Four lugs hold a 15 mm steel machine table down on its welded frame; the table's weight rests on the frame itself. Each lug sits at the inner face of a 38.1 mm square frame rail, whose top is level with the table's underside. The table has a countersunk hole for an M10 screw 20 mm inward from that face. A person pushing with 300 N at the top of the guard, 862 mm above the frame, can pull up to 250 N upward on one lug. The table must come off again for repairs. 160 lugs are needed a year.

The screw comes from above, and a loose nut under the table would be awkward to hold, so the lug itself carries the thread. It is a 40 x 40 mm square of S235, 12.7 mm thick, laser cut and tapped M10 right through. That gives 12.7 / 1.5, about eight turns of thread.

The hole is in the middle, which puts it 20 mm from the rail when one edge is welded on. The top face is set flush with the rail, so tightening clamps lug and table directly together and doesn't bend the lug. Under 250 N the root sees 250 x 20 / 1,075 = 5 MPa. The square has no left or right, so it can't be welded in the wrong way round.

The part in CadQuery (millimetres):

```python
"""Table lug."""

import cadquery as cq

TABLE_LUG = (40, 40, 12.7)


lug = (
    cq.Workplane("XY")
    .rect(TABLE_LUG[0], TABLE_LUG[1])
    .circle(10 / 2)
    .extrude(-TABLE_LUG[2])
)

result = lug
```
